Three identical cross members hold up the sheet-metal deck and cabinet floor of a welding cart. Each is welded between two side rails whose inner faces are 630 mm apart. Measured from the rails' bottom edge, the rails are 60 high and the underside of the sheet lies at 49 to 50. Nothing may hang below the rails. Screws come through the sheet, the nearest of them 24 from a bearer's centre line.

The heaviest thing above is a 45 kg welder. Assume one bearer takes all of it at mid-span, times three for bumps: 1.3 kN. The cart is used indoors, on rough floors. Yearly need: 900.

A square tube suits this: it gives the sheet a flat top to rest on and two square ends to weld. I choose S235, 40 × 40 × 3 mm. It fills 40 of the 49 mm under the sheet, so at least 9 mm remains above the rails' bottom edge, and its half width of 20 stays clear of the screw 24 from the centre line.

At mid-span 1.3 kN gives 1300 × 0.63 / 4 = 205 N m. With a modulus of about 4,900 mm³, less the rounded corners, that is 42 MPa, far below the steel's 235.

The ends are sawn square at 630, to butt against the rails' inner faces. There are no holes, because the sheet is welded on.

The model, in build123d:

```python
"""Deck bearer, along x. The origin is the tube's middle, 29 to 30 above the rails' bottom edge; z points up."""

from build123d import *

CART_WIDTH = 710
TUBE = 40
TUBE_WALL = 3
TUBE_CORNER = 4
INNER_WIDTH = CART_WIDTH - 2 * TUBE
CUT = Mode.SUBTRACT
length = INNER_WIDTH
height = TUBE
mitred = False

with BuildPart() as tube:
    with BuildSketch(Plane.YZ):
        RectangleRounded(TUBE, height, TUBE_CORNER)
        RectangleRounded(TUBE - 2 * TUBE_WALL, height - 2 * TUBE_WALL, TUBE_CORNER - TUBE_WALL, mode=CUT)
    extrude(amount=length / 2, both=True)
    for side in (-1, 1) if mitred else ():
        split(bisect_by=Plane((side * (length - TUBE) / 2, 0, 0), z_dir=(-side, -1, 0)))

result = tube.part
```
